A 110 g battery is strapped to this upper deck of a small quadcopter and pulls on it with up to 8 N. Between them lies a 2.5 mm rubber pad, glued to the deck, which shares the deck's rear hexagon and kite windows and keeps the battery above the screw heads, 1.65 mm high. From the middle of the craft, y forward, the deck rests on six posts at (±11, −62.5), (±13.75, −22) and (±12.7, 54.5), held by M3 x 6 screws in threads 5 mm deep. Two upright plates, 1.5 mm thick, reach up into it at x ±10.75, y 45.5, with tabs 4 mm long and 2.3 mm high. Between them a camera pivots at y 46.5, 12 mm below the deck, and looks forward and up to 45 degrees. Propeller tips pass 20 mm from the centre line at y ±47. Weight matters, the craft lands in wet grass, and 300 decks are needed a year.

The longest span runs from the middle to the front posts, 76.5 mm. With 8 N at its centre and about 16 mm³ left between the windows, 8 × 76.5 / 4 / 16 = 10 MPa. T700 carbon laminate bears that easily, so 2.5 mm sheet can be opened up with windows to save weight. The same thickness covers the 2.3 mm tabs and leaves 3.5 mm of screw in each post.

The camera looks upward through the place where a straight nose would be. The nose is therefore forked: its notch runs back to about y 45 on the centre line, and the two prongs reach the front posts.

Where the propeller tips come nearest, the deck is at most 32 mm wide, which leaves about 4 mm to the tips. The sheet is routed, with 0.5 mm chamfers on both faces. The tab slots are 4.2 x 1.75 mm, with sideways cutter run-outs that leave their ends square.

CAD program (CadQuery, mm):

```python
"""Top plate."""

import cadquery as cq

DECK_T = 2.5
CAMERA_T = 1.5
DECK_CHAMFER = 0.5
M3_CLEAR = 3.2
REAR_POST = (11.0, -62.5)
MIDDLE_POST = (13.75, -22.0)
FRONT_POST = (12.7, 54.5)
CAMERA_WIDTH = 20.0  # micro camera, 19 to 20 wide, with M2 side screws
CAMERA_X = (CAMERA_WIDTH + CAMERA_T) / 2
TAB_L = 4.0
TAB_SLOT_L, TAB_SLOT_W = TAB_L + 0.2, CAMERA_T + 0.25  # a slip fit, also when varnished and with a thick sheet
TAB_SLOT_RELIEF = 1.1  # the cutter runs out sideways at both ends, and leaves them square
FRONT_TAB_Y = 45.5
TOP_TAIL = [(0, -56.5, 4), (10.4, -67.4, 2), (14.7, -64.7, 3), (14.7, -56.5, 2), (15.8, -54.6, 0.8), (14.9, -52.5, 4)]
TOP_SIDE = [(15.3, -30, 20), (17.1, -22.5, 8), (15.9, -16, 20), (15.9, -3, 4), (16.8, -0.8, 0.8), (15.9, 1.5, 4)]
TOP_FORK = [(15.9, 57.4, 2.8), (11.5, 58.7, 2.5), (0, 43.4, 2)]
REAR_HEX = [(6.3, -51.6, 1.2), (9.2, -48.7, 1.2), (9.7, -38.2, 1.2), (6.2, -35.1, 1.2), (2.6, -38.5, 1.2), (2.5, -47.3, 1.2)]
REAR_KITE = [(0, -35.5, 2), (6.5, -29.4, 2), (0, -8, 1.8)]
FRONT_KITE = [(0, 11, 1.5), (6.2, 25, 1.5), (0, 31, 1.5)]
PENTAGON_TIP = [(10.1, 14.4, 1.5), (7.1, 15.8, 1.2), (4.7, 11.3, 4), (2.5, 9.5, 1.2)]  # before and behind the central band
PENTAGON_BASE = [(2.4, 5.4, 1.2), (10.1, 4.4, 2)]
FRONT_HEX = [(7.3, 30.3, 1.2), (9.4, 31.5, 1.2), (9.4, 40.8, 1.5), (6.4, 43.5, 1.5), (2.6, 39.5, 1.5), (2.6, 35, 1.2)]
SIDES = (1, -1)
QUARTERS = [(1, 1), (-1, 1), (-1, -1), (1, -1)]


def flipped(corners, sx=1, sy=1):
    return [(sx * x, sy * y, r) for x, y, r in corners]


def whole(half, sx=-1, sy=1):
    """A half outline and its mirror image; corners on the mirror line count once."""
    return half + [c for c in flipped(half, sx, sy)[::-1] if c not in half]


def pair(corners):
    return [corners, flipped(corners, sx=-1)]


def both_sides(*spots):
    return [(side * x, y) for x, y in spots for side in SIDES]


def rounded(corners):
    """The face inside a list of corners."""
    points = [(x, y) for x, y, _ in corners]
    face = cq.Sketch().polygon(points + points[:1])
    for x, y, r in corners:
        face = face.reset().vertices(cq.selectors.NearestToPointSelector((x, y, 0))).fillet(r)
    return face.reset()


POSTS = both_sides(REAR_POST, MIDDLE_POST)
FRONT_POSTS = both_sides(FRONT_POST)
FRONT_TABS = both_sides((CAMERA_X, FRONT_TAB_Y))
SHARED_WINDOWS = [*pair(REAR_HEX), whole(REAR_KITE), whole(FRONT_KITE)]
PENTAGONS = [flipped(PENTAGON_BASE + PENTAGON_TIP, sx, sy) for sx, sy in QUARTERS]
TAB_SLOT_ENDS = [(x, y + side * (TAB_SLOT_L - TAB_SLOT_RELIEF) / 2) for x, y in FRONT_TABS for side in SIDES]

plate = cq.Workplane("XY").placeSketch(rounded(whole(TOP_TAIL + TOP_SIDE + TOP_FORK))).extrude(DECK_T)
for window in SHARED_WINDOWS + PENTAGONS + pair(FRONT_HEX):
    plate = plate.cut(cq.Workplane("XY").placeSketch(rounded(window)).extrude(DECK_T))

result = (
    plate.faces("|Z")
    .edges()
    .chamfer(DECK_CHAMFER)
    .pushPoints(FRONT_TABS)
    .rect(TAB_SLOT_W, TAB_SLOT_L)
    .cutThruAll()
    .pushPoints(TAB_SLOT_ENDS)
    .slot2D(TAB_SLOT_W + TAB_SLOT_RELIEF, TAB_SLOT_RELIEF)
    .cutThruAll()
    .pushPoints(POSTS + FRONT_POSTS)
    .circle(M3_CLEAR / 2)
    .cutThruAll()
)
```
